This part closes the right flank of an outdoor marking robot's hull. Measured from the ground under the drive axle (y forward, z up), it meets the hull floor's edge along (-214, 350), (-55, 123), (0, 99), (223, 142), (321, 281), (600, 281); an axle plate 80 wide, with its top at z = 166, sits in it about y = 0. The cover's skirt hangs inside it, down to 29 mm from that edge and to z = 176 over the keel, and needs 9 mm of lap, while deck rain must run out at the tail at z = 350. M5 screws hold outside equipment at (-174, 328), (-149, 292), (312, 302), (286, 266), (269, 242), (252, 217) and (220, 171), a grommet for an 11 mm hole sits at (-189, 341), and a 1 kN kerb blow at (432, 130), back and up, passes through this part and its opposite. 40 a year.

The plate has to join a welded hull, live outdoors and carry the nose, so I take 5052 sheet, 3 mm thick, laser-cut flat with no bends.

The skirt's edge plus 9 mm of lap makes a band 38 mm wide along tail and front slope, and puts the waist at z = 185. A notch 80.4 wide takes the axle plate with 0.2 mm a side for the weld. Only 19 mm of sheet is left above it, so the welded axle plate has to bridge that gap.

The kerb blow bends the inside corner at (321, 281). I round it to R50, so that its edge stands about 6 mm proud of the floor's fold. The most strained edge is then plain sheet and not weld.

Seven 6.4 mm holes take self-clinching M5 nuts, since nobody can hold a nut behind the plate. At the tail the upper edge is cut down to z = 350 over the first 26 mm, as the way out for rain.

The part in build123d (millimetres):

```python
"""Right side plate, drawn flat: x is forward and y up (the brief's y and z), from the same origin; z = 0 is the middle of the sheet, and +z points out of the hull."""

import math
from build123d import *

SIDE_T = 3
COVER_T = 1.5
HULL_HALF, TAPER = 169, 1.5  # over the side plates at the axle; they close in toward the nose
SLOPE = 55  # tail plate and front slope
TAIL_Y, TAIL_Z, TAIL_LEN = -247, 397, 335  # the tail plate's top edge, and its length
HOOD_DROP = 60
KEEL_Z = 99
KNEE_Y, NOSE_Z, SLOPE_LEN = 321, 281, 170  # where the front slope meets the nose plate, and its length
KNEE_R = 50  # the side plates' inside corner there, which carries the nose
SIDE_END, NOSE_RIM, WAIST_Z = 600, 322, 185  # the side plate's front end and upper edges
BAND = 38
BAND_HOLES = 20  # from the hull's outer line
TAB_PITCH = 44
REAR_TAB_AT = 120  # down the tail plate
FRONT_TAB_AT, HOLDER_HOLES = 10, (62, 92)  # down the front slope
ROD_FOOT_AT = 148
SCUPPER_W = 26  # lets the deck's rain out over the side plate
DECK_GAP = 6
ROOF_Y, ROOF_Z, ROOF_FALL = 572, 440, 2.7  # the roof's front edge, and its fall toward the tail
CREASE_X, CREASE_FLARE, SHOULDER_SLOPE = 87, 0.85, 25
LEAD_WAY_AT, LEAD_WAY_IN, LEAD_HOLE = 79, 15, 11  # the solenoid's lead, down the tail plate and in from it
AXLE_PLATE_HALF, AXLE_PLATE_TOP = 40, 166
CLINCH = {4: (5.4, 7.9, 2), 5: (6.4, 8.7, 2), 6: (8.7, 11, 4)}
CUT = Mode.SUBTRACT
SIDES = (1, -1)  # right, left


def sin(angle):
    return math.sin(math.radians(angle))


def cos(angle):
    return math.cos(math.radians(angle))


def tan(angle):
    return math.tan(math.radians(angle))


def X(x):
    return Plane((x, 0, 0), z_dir=(1, 0, 0))


def Z(z):
    return Plane.XY.offset(z)


def corner(*planes):
    """The point where three planes meet."""
    a, b, c = (p.z_dir for p in planes)
    da, db, dc = (p.z_dir.dot(p.origin) for p in planes)
    return (b.cross(c) * da + c.cross(a) * db + a.cross(b) * dc) / a.dot(b.cross(c))


TAIL = Plane((0, TAIL_Y, TAIL_Z), (1, 0, 0), (0, -sin(SLOPE), -cos(SLOPE)))  # its y runs up the plate
FRONT = Plane((0, KNEE_Y, NOSE_Z), (1, 0, 0), (0, sin(SLOPE), -cos(SLOPE)))  # its y runs down the slope
SIDE = Plane((HULL_HALF, 0, 0), (-sin(TAPER), cos(TAPER), 0), (cos(TAPER), sin(TAPER), 0))
PAN_EDGE = SIDE.offset(-SIDE_T - 0.05)
ROOF = Plane((0, ROOF_Y, ROOF_Z), (1, 0, 0), (0, -sin(ROOF_FALL), cos(ROOF_FALL)))
SHOULDER = Plane((CREASE_X, ROOF_Y, ROOF_Z), z_dir=(tan(SHOULDER_SLOPE), -tan(ROOF_FALL) - tan(CREASE_FLARE) * tan(SHOULDER_SLOPE), 1))
DECK, DECK_SHOULDER = (p.offset(-COVER_T - DECK_GAP) for p in (ROOF, SHOULDER))
TAIL_FOOT, SLOPE_FOOT = TAIL.from_local_coords((0, -TAIL_LEN)), FRONT.from_local_coords((0, SLOPE_LEN))


def down_tail(distance):
    return Plane(TAIL.from_local_coords((0, -distance)), z_dir=TAIL.y_dir)


def down_front(distance):
    return Plane(FRONT.from_local_coords((0, distance)), z_dir=FRONT.y_dir)


def yz(first, second):
    point = corner(X(0), first, second)
    return point.Y, point.Z


REAR_TAB_FIX = [(TAIL.offset(-BAND_HOLES), down_tail(REAR_TAB_AT + k * TAB_PITCH / 2)) for k in SIDES]
FRONT_TAB_FIX = [(FRONT.offset(-BAND_HOLES), down_front(FRONT_TAB_AT + k * TAB_PITCH / 2)) for k in SIDES]
HOLDER_FIX = [(FRONT.offset(-BAND_HOLES), down_front(d)) for d in HOLDER_HOLES]
ROD_FOOT_FIX = (FRONT.offset(-BAND_HOLES), down_front(ROD_FOOT_AT))
SIDE_FIX = {1: [*REAR_TAB_FIX, *FRONT_TAB_FIX, ROD_FOOT_FIX, *HOLDER_FIX], -1: REAR_TAB_FIX + HOLDER_FIX}
LEAD_WAY = (TAIL.offset(-LEAD_WAY_IN), down_tail(LEAD_WAY_AT))
side = 1

tail_band, front_band, top = TAIL.offset(-BAND), FRONT.offset(-BAND), down_tail(HOOD_DROP + 0.2)
sill, scupper, knee = Z(corner(DECK_SHOULDER, PAN_EDGE, TAIL).Z), TAIL.offset(-SCUPPER_W), (KNEE_Y, NOSE_Z)
with BuildPart() as plate:
    with BuildSketch() as outline:
        Polygon(yz(TAIL, sill), (TAIL_FOOT.Y, TAIL_FOOT.Z), (0, KEEL_Z), (SLOPE_FOOT.Y, SLOPE_FOOT.Z), knee,
                (SIDE_END, NOSE_Z), (SIDE_END, NOSE_RIM), yz(front_band, Z(NOSE_RIM)), yz(front_band, Z(WAIST_Z)),
                yz(tail_band, Z(WAIST_Z)), yz(tail_band, top), yz(scupper, top), yz(scupper, sill), align=None)
        fillet(outline.vertices().sort_by_distance(knee)[1:], 3)
        fillet(outline.vertices().sort_by_distance(knee)[0], KNEE_R)
        with Locations((0, AXLE_PLATE_TOP + 0.1)):
            Rectangle(2 * AXLE_PLATE_HALF + 0.4, 80, align=(Align.CENTER, Align.MAX), mode=CUT)
        with Locations(*[yz(*p) for p in SIDE_FIX[side]]):
            Circle(CLINCH[5][0] / 2, mode=CUT)
        if side > 0:
            with Locations(yz(*LEAD_WAY)):
                Circle(LEAD_HOLE / 2, mode=CUT)
    extrude(amount=SIDE_T / 2, both=True)

result = plate.part
```
